The job is the vertical pin about which a rover's axle steers. Take mid-height as zero.

An aluminium knuckle, 62 mm high and bored 34.93 mm, must be fixed to the pin from -31 to +31 without play. It can be warmed for assembly. A 32007 taper bearing, 35 mm bore and 18 mm wide, sits directly against each face of the knuckle.

From below, a sensor reads the angle. Its 6 mm dowel, 24 mm long, has its lower tip at -42.5 and stands on the pin's axis. A 16 mm coupling turns with that dowel and fills the space from -36.5 downward; it needs clearance all round.

At full steering lock the pin passes 28 kN sideways, shared by both bearings. Dust is kept out by caps. Quantity is two a year.

This is a plain pin with no shoulders, because the knuckle's two faces already locate the bearings. It is turned from 42CrMo4, 98 mm long, ending flush with the bearings.

One diameter, 35.01 mm, serves everything. It gives the bearing rings a light press fit and the 34.93 mm knuckle 0.08 mm of interference, so no key or cross hole weakens the joint. 1 mm chamfers start the rings.

The lower end has an 18 mm bore, 13.5 mm deep, which leaves 1 mm round the coupling. Above it a 5.97 mm reamed hole, 17 mm deep, grips the dowel. It is drilled 5.8 mm, 21 mm deep, then reamed over at least the first 17 mm; the last 4 mm take the reamer's lead. In a hole that ended flat just where the dowel does, the lead would leave the last 1 to 2 mm too narrow: the dowel would stop that much early, with its tip below -42.5. The dowel is pressed in until 7 mm stands out of it. Housing the coupling inside the pin saves height under the axle.

Each bearing takes 14 kN about 9 mm from the knuckle's face: 126 N m. On the bored section of 3,900 mm³ that is 32 MPa, so the bore costs no useful strength.

The model, in build123d:

```python
"""Kingpin."""

import math
from build123d import *

TIGHT = 0.03
K5 = 0.01
PIN_SEAT = 6 - TIGHT
TAPER_BORE = 35
TAPER_T = 18
TAPER_JOURNAL = TAPER_BORE + K5
KNUCKLE_H = 62
KINGPIN_END = KNUCKLE_H / 2 + TAPER_T
CAP_TOP = 60
POT_SHAFT_L = 13
POT_SEAT_DEPTH = 1.5
POT_WAY = 18
COUPLING_HUB = 6
COUPLING_DISC = 6
DOWEL_L, POT_REACH = 24, POT_SHAFT_L + COUPLING_DISC + COUPLING_HUB + 1  # POT_REACH: from the sensor's face to the floor of the pin's 18 mm bore
STUB_DEPTH, YAW_POT_Z = DOWEL_L - COUPLING_HUB - 1, POT_SEAT_DEPTH - CAP_TOP - 3
STUB_FLOOR = YAW_POT_Z + POT_REACH
PIN_CORE, REAMER_ROOM = 5.8, 4  # the dowel's core hole, and how far it runs on past the dowel for the reamer's lead
CORE_END = STUB_FLOOR + STUB_DEPTH + REAMER_ROOM
KINGPIN = [(0, CORE_END), (PIN_CORE / 2, CORE_END), (PIN_CORE / 2, STUB_FLOOR + STUB_DEPTH), (PIN_SEAT / 2, STUB_FLOOR + STUB_DEPTH), (PIN_SEAT / 2, STUB_FLOOR), (POT_WAY / 2, STUB_FLOOR), (POT_WAY / 2, -KINGPIN_END, 0.5), (TAPER_JOURNAL / 2, -KINGPIN_END, 1),
           (TAPER_JOURNAL / 2, KINGPIN_END, 1), (0, KINGPIN_END)]


def outline(points, plane=Plane.XY):
    """A closed outline; a third number rounds that corner."""
    with BuildSketch(plane) as sketch:
        Polygon(*[p[:2] for p in points], align=None)
        for p in points:
            if len(p) > 2:
                fillet(sketch.vertices().sort_by_distance(p[:2])[0], p[2])
    return sketch.sketch


def chamfered(profile):
    """The corners (radius, z) of a turned profile; a third number chamfers that corner."""
    points = []
    for k, p in enumerate(profile):
        for q in (profile[k - 1], profile[(k + 1) % len(profile)]) if len(p) > 2 else (p,):
            share = p[2] / math.dist(p[:2], q[:2]) if len(p) > 2 else 0
            points.append((p[0] + (q[0] - p[0]) * share, p[1] + (q[1] - p[1]) * share))
    return points


def section(profile):
    return outline(chamfered(profile), Plane.XZ)


with BuildPart() as pin:
    revolve(section(KINGPIN), Axis.Z)

result = pin.part
```
